The upper half of a spray disc has three jobs: bring the liquid up to speed, keep it from escaping upward, and break it into droplets at the rim. It turns at up to 20,000 rpm.

Z = 0 is the top of the lower plate, 90 mm across, on which it sits. Five posts rise from that plate at radius 38.5, every 72° from 36°. They are 5 mm across at z = 4 and end in a 30° coned tip 0.6 mm higher; 2.2 mm tapping screws go down into them. The plate also has six curved slots, 1.5 wide and 0.6 deep, from radius 20 at 0° through 27 at 12° to 33 at 30°. Furrows 0.5 mm deep run outward in it from radius 35 to 41.5, at 0° and every 1/46 of a turn except where a post is in the way; each leads to one tooth.

Liquid, up to 2 l/min, falls in at radius 11.2 and spreads outward. A fixed feed plate hangs down to z = 7.3, out to radius 32.5. A fixed cover of radius 41 has its lower edge at z = 8.5.

Forty-six teeth share 2 l/min at 0.7 ml/s each. Cutting them one by one would be slow, so the piece is moulded in acetal. It fills through a diaphragm across the eye, which leaves no weld line at the eye and keeps it round; the diaphragm is milled out afterwards.

The roof is 1.8 mm thick at z = 4, with an eye of 18 mm radius that lets the liquid in. Coned recesses sit on the posts' tips and centre the disc as the screws tighten. Six vanes, 1.3 mm thick, hang from the roof into the plate's slots, so liquid cannot slip under them.

The teeth are 2.8 mm wide at the roof, where the mould parts, and taper both ways. Their outer faces lean inward all the way up from the foot, so outside the teeth the parting must step down to z = 0 and leave those faces to the upper half. Parted flat at the roof, the lower half would trap each foot by 0.56 mm. They stand 10 mm high, 1.5 mm past the cover's lower edge and 0.9 mm outside it, which shields the gap. At full speed each pulls on the roof with about 15 N.

The model, in CadQuery:

```python
"""Toothed disc."""

from math import cos, radians, sin, tan
import cadquery as cq

DRAFT = 1
BORE_DRAFT = 0.5
TAPPING_CLEAR = 2.6
DISC_D = 90
TEETH, TOOTH_W, TOOTH_H = 46, 2.8, 10
TOOTH_INNER_R, TOOTH_FOOT_R, TOOTH_TOP_R = 41.8, 44.8, 43.4
ROOF_R, ROOF_T, EYE_R = 42.6, 1.8, 18
VANES = 6
VANE_H = 4
VANE_T = 1.3
VANE_SEAT = 0.4
VANE_ARC = [(20, 0), (27, 12), (33, 30)]  # radius and angle
DISC_SCREWS, DISC_SCREW_R, DISC_SCREW_AT, TAPPING_BOSS_D = 5, 38.5, 36, 5
DOWEL_SEAT, DOWEL_CONE = 0.6, 30  # the screws draw the posts' coned tips into the roof, which centres it


def polar(radius, angle):
    return radius * cos(radians(angle)), radius * sin(radians(angle))


def lean(height, angle=DRAFT):
    """What a wall of this height loses to its draft."""
    return height * tan(radians(angle))


DISC_HOLES = [polar(DISC_SCREW_R, DISC_SCREW_AT + 360 / DISC_SCREWS * k) for k in range(DISC_SCREWS)]


def revolve_section(corners):
    """A half section revolved about Z. A corner is (radius, z)."""
    return cq.Workplane("XZ").polyline(corners).close().revolve(360, (0, 0, 0), (0, 1, 0))


def vane_outline(z, width):
    start, middle, end = [polar(*point) for point in VANE_ARC]
    return (
        cq.Workplane("XY", origin=(0, 0, z))
        .moveTo(*start)
        .threePointArc(middle, end)
        .offset2D(width / 2)
        .val()
    )


def make_vane():
    height = VANE_H + VANE_SEAT
    return cq.Solid.makeLoft(
        [vane_outline(VANE_H, VANE_T), vane_outline(-VANE_SEAT, VANE_T - 2 * lean(height, BORE_DRAFT))],
        True,
    )


def make_disc_post():
    r = TAPPING_BOSS_D / 2
    return revolve_section([
        (0, 0), (r + lean(VANE_H, 3 * DRAFT), 0), (r, VANE_H), (r - lean(DOWEL_SEAT, DOWEL_CONE), VANE_H + DOWEL_SEAT),
        (0, VANE_H + DOWEL_SEAT)]).val()


def make_tooth():
    # widest at the roof, where the mould parts
    foot, waist, tip = TOOTH_W / 2 - lean(VANE_H), TOOTH_W / 2, TOOTH_W / 2 - lean(TOOTH_H - VANE_H, 4 * DRAFT)
    ring = revolve_section([
        (TOOTH_INNER_R + lean(VANE_H), 0), (TOOTH_FOOT_R, 0), (TOOTH_TOP_R, TOOTH_H),
        (TOOTH_INNER_R + lean(TOOTH_H - VANE_H), TOOTH_H), (TOOTH_INNER_R, VANE_H)]).rotate((0, 0, 0), (0, 0, 1), 180)
    return (
        cq.Workplane("YZ")
        .polyline([(-foot, 0), (foot, 0), (waist, VANE_H), (tip, TOOTH_H), (-tip, TOOTH_H), (-waist, VANE_H)])
        .close()
        .extrude(DISC_D / 2)
        .intersect(ring)
        .val()
    )


tooth, vane, post = make_tooth(), make_vane(), make_disc_post()
teeth = cq.Workplane("XY").polarArray(0, 0, 360, TEETH).eachpoint(lambda loc: tooth.moved(loc))
vanes = cq.Workplane("XY").polarArray(0, 0, 360, VANES).eachpoint(lambda loc: vane.moved(loc))
posts = cq.Workplane("XY").pushPoints(DISC_HOLES).eachpoint(lambda loc: post.moved(loc))

disc = (
    revolve_section([(EYE_R, VANE_H), (ROOF_R, VANE_H), (ROOF_R - lean(ROOF_T), VANE_H + ROOF_T), (EYE_R, VANE_H + ROOF_T)])
    .union(teeth)
    .union(vanes)
    .cut(posts)
    .copyWorkplane(cq.Workplane("XY", origin=(0, 0, TOOTH_H)))
    .pushPoints(DISC_HOLES)
    .hole(TAPPING_CLEAR)
)

result = disc
```
